Every step of a 70 kg humanoid passes through this plate, between its ankle and its sole.

Datum: the point on the foot's middle line under the ankle axis; heights from that axis.
- Two ankle cheeks stand on the plate 57 mm below the axis, each held by two M5 screws from below, 32.75 mm to the side and 9 mm ahead and behind.
- A heel post stands at the same height: M5 screws 50 and 64 mm behind, on the middle line.
- A shoe cover takes four 2.9 mm tapping screws from below: 27 mm to each side at 112 ahead, 24 mm at 48 behind.
- A rubber sole is glued to a flat underside, 66 mm below the axis. No head may project.
- The shoe's cavity is 84 mm wide at the ankle and 80 mm at 50 ahead, with a round toe 160 ahead and a round heel 85 behind.
- Load: 690 N, centred 100 mm ahead.
- 400 a year.

The heights leave 9 mm of thickness, and the load ahead of the ankle bends the plate like a cantilever. It is milled from 7075, which is strong for its weight at the far end of a swinging leg.

The outline follows the shoe's cavity with a margin: 223 mm long and 78 mm at the widest. Three pockets, 42 mm wide and 5 mm deep, take weight out of the middle. They leave a 4 mm floor, full-height rails along both sides where the cheeks stand, and 7 mm ribs between.

At the cheeks' front screws the moment is 690 N × 91 mm = 63 N m. With the pocket and the screw holes taken out, the section sees about 150 MPa, well below the alloy's strength, which leaves reserve for hard landings.

The M5 holes are countersunk so that the heads end 0.3 mm inside the underside. The tapping screws sit in 4 mm counterbores. The sole therefore bonds to a plane with no head standing out of it.

The part in CadQuery (millimetres):

```python
"""Foot plate."""

import math
import cadquery as cq

CLEAR = {2.9: 3.4, 5: 5.5}
COUNTERBORE = {2.9: 6.2}
SUNK_HEAD = {5: 11.2}  # ISO 10642: head
TAPPING = 2.9  # thread-forming screws for plastics


def outline(plane, corners):
    """A closed wire from corners (u, v, radius)."""
    points = [cq.Vector(u, v) for u, v, _ in corners]
    for k, (p, corner) in enumerate(zip(points, corners)):
        radius = corner[2]
        a = (points[k - 1] - p).normalized()
        b = (points[(k + 1) % len(points)] - p).normalized()
        half = a.getAngle(b) / 2
        run = radius / math.tan(half)
        start, end = p + a * run, p + b * run
        middle = p + (a + b).normalized() * (radius / math.sin(half) - radius)
        plane = plane.lineTo(start.x, start.y) if k else plane.moveTo(start.x, start.y)
        plane = plane.threePointArc((middle.x, middle.y), (end.x, end.y))
    return plane.close()


def from_below(z):
    """A workplane that looks down, with y kept and x mirrored."""
    return cq.Workplane(cq.Plane(origin=(0, 0, z), xDir=(-1, 0, 0), normal=(0, 0, -1)))


CHEEK = (27.5, 38)
FOOT_PLATE = (-66, -57)
SUNK_DEPTH = 0.3
CHEEK_SCREWS = [(way * sum(CHEEK) / 2, y) for way in (-1, 1) for y in (-9, 9)]
HEEL_SCREWS = [(0, y) for y in (50, 64)]
SHOE_SCREWS = [(way * x, y) for way in (-1, 1) for x, y in ((27, -112), (24, 48))]
FOOT_EDGE = [
    (-33, -148, 24), (33, -148, 24), (38, -100, 100), (36.5, -50, 100),
    (39, -18, 30), (39, 18, 30), (27, 75, 18), (-27, 75, 18),
    (-39, 18, 30), (-39, -18, 30), (-36.5, -50, 100), (-38, -100, 100),
]


def make_foot_plate():
    sole_plate = outline(
        cq.Workplane("XY", origin=(0, 0, FOOT_PLATE[0])), FOOT_EDGE
    ).extrude(FOOT_PLATE[1] - FOOT_PLATE[0])

    # pockets in the top
    for y0, y1 in ((-138, -85), (-78, -24), (-17, 36)):
        pocket = (
            cq.Workplane("XY")
            .box(42, y1 - y0, 5, centered=(True, False, False))
            .edges("|Z")
            .fillet(8)
            .translate((0, y0, FOOT_PLATE[1] - 5))
        )
        sole_plate = sole_plate.cut(pocket)

    # countersunk cheek and heel screws, counterbored shoe screws
    return (
        sole_plate
        .copyWorkplane(from_below(FOOT_PLATE[0]))
        .pushPoints(CHEEK_SCREWS + HEEL_SCREWS)
        .circle(SUNK_HEAD[5] / 2)
        .cutBlind(-SUNK_DEPTH)
        .copyWorkplane(from_below(FOOT_PLATE[0] + SUNK_DEPTH))
        .pushPoints(CHEEK_SCREWS + HEEL_SCREWS)
        .cskHole(CLEAR[5], SUNK_HEAD[5], 90)
        .copyWorkplane(from_below(FOOT_PLATE[0]))
        .pushPoints(SHOE_SCREWS)
        .cboreHole(CLEAR[TAPPING], COUNTERBORE[TAPPING], 4)
    )


result = make_foot_plate()
```
